- Keeps dust out at one end of a hooded fan outlet on a cabinet's roof.
- Datum: roof face, middle of the curb's end. The curb's end face is 190 wide and 20 high; air passes over it.
- One standoff faces the middle of the curb's end, 10 away from it.
- The hood's underside is 40.8 above the roof. Its side skirts' inner faces stand at ±125 from the middle and reach down to 12.3 above the roof.
- Along the curb's long sides stand other strips, 10 thick, which end level with the curb's end face.
- Air: 0.0083 m³/s outward through this end.
- Splashing water may reach it, and must drain to the roof.
- Changed from outside with the hood off, without tools of its own.
- Two per cabinet, 600 a year.

This strip must fill its place with nothing to fasten it, so it is cut slightly too large and held by its own spring. Open polyester fleece suits that: it gives, lets air through and drains. One stroke of a rule die cuts it.

- **Thickness 10:** it just fills the space between curb and standoff, which keep it upright in the middle.
- **Height 43:** the hood presses it down by 2.2, so no open slit is left along the top.
- **Length 252:** the skirts, 250 apart, pinch it by 2. That holds the two tips, where no standoff stands. It also runs past the ends of the side strips, at ±105, and so closes the corners.

Air crosses it above the curb, through 190 × 20.8 = 0.004 m², at 0.0083 / 0.004 = 2.1 m/s. Standing outside the curb, it drains onto the roof and not into the fans.

The model, in FreeCAD:

```python
"""Hood end filter, drawn lying flat: length along x, height along y, thickness along z.

The origin is the strip's middle, which when fitted is 5 out from the curb's end and 20.4 above the roof.
"""

import FreeCAD as App
import Part
from FreeCAD import Vector

STANDOFF_L = 40
HOOD_EAVES = 30
CURB_SIZE = (760, 190)
FILTER_T, FILTER_H, FILTER_R = 10, STANDOFF_L + 3, 1
END_FILTER_L = CURB_SIZE[1] + 2 * HOOD_EAVES + 2


def filter_strip(length):
    strip = Part.makeBox(length, FILTER_H, FILTER_T, Vector(-length / 2, -FILTER_H / 2, -FILTER_T / 2))
    corners = [e for e in strip.Edges if e.BoundBox.ZLength > FILTER_T / 2]
    return strip.makeFillet(FILTER_R, corners)


def make_hood_end_filter():
    return filter_strip(END_FILTER_L)


result = make_hood_end_filter()
Part.show(result)
```
